The plastic front cover of a compactor sits between two sloping frame tubes, 25 mm square, and needs something to be screwed to on each side.

Take the tube's inner side as the datum, and the cover's mid-height as zero along the tube. The cover's rim lies in a plane 6 mm behind the tube's middle. Its two screw posts on this side are 18.5 mm in from the tube, at ±38 mm. Beside the posts, the rim's outer edge runs 2.5 mm from the tube. They take 5.5 × 16 mm tapping screws, driven from behind. The cover's moulding varies by a few tenths of a millimetre.

The tubes are mild steel. The load is only the light cover, its shaking, and knocks from stones. It sits in the open, in rain and mud. Two per machine, 4,000 a year; we would like one part for both sides.

With so little load, the part only has to be easy to weld and to hit with a screw. A flat tab of 5 mm S235 does it: laser-cut, welded to the tube by its long straight edge, and powder coated with the frame. The weld runs along the back only: in front, a 3 mm fillet would reach 0.5 mm under the cover's rim and hold it off the tab.

It is 106 mm long, which reaches 15 mm beyond each hole's centre, and stands 31 mm out, 12.5 mm past the centres. The two free corners are rounded to 6 mm.

The holes are 7 mm for a 5.5 mm screw. That gives 0.75 mm all round for the cover's spread and the weld's pull. Through 5 mm of steel, 11 mm of the screw is left for the plastic post.

The outline is symmetrical about mid-height, so the same tab turned round fits the other tube.

CAD program (CadQuery, mm):

```python
"""Front tab."""

import cadquery as cq

SIDES = (1, -1)
TUBE = 25
FRAME_X = 163
SHEET = 5
FRONT_SCREW, FRONT_TAB = (132, 38), (31, 106)

thickness = SHEET

result = (
    cq.Workplane("XY")
    .box(FRONT_TAB[0], FRONT_TAB[1], thickness, centered=(False, True, False))
    .edges("|Z and >X")
    .fillet(6)
    .cut(
        cq.Workplane("XY")
        .pushPoints([(FRAME_X - TUBE / 2 - FRONT_SCREW[0], j * FRONT_SCREW[1]) for j in SIDES])
        .circle(7 / 2)
        .extrude(thickness)
    )
)
```
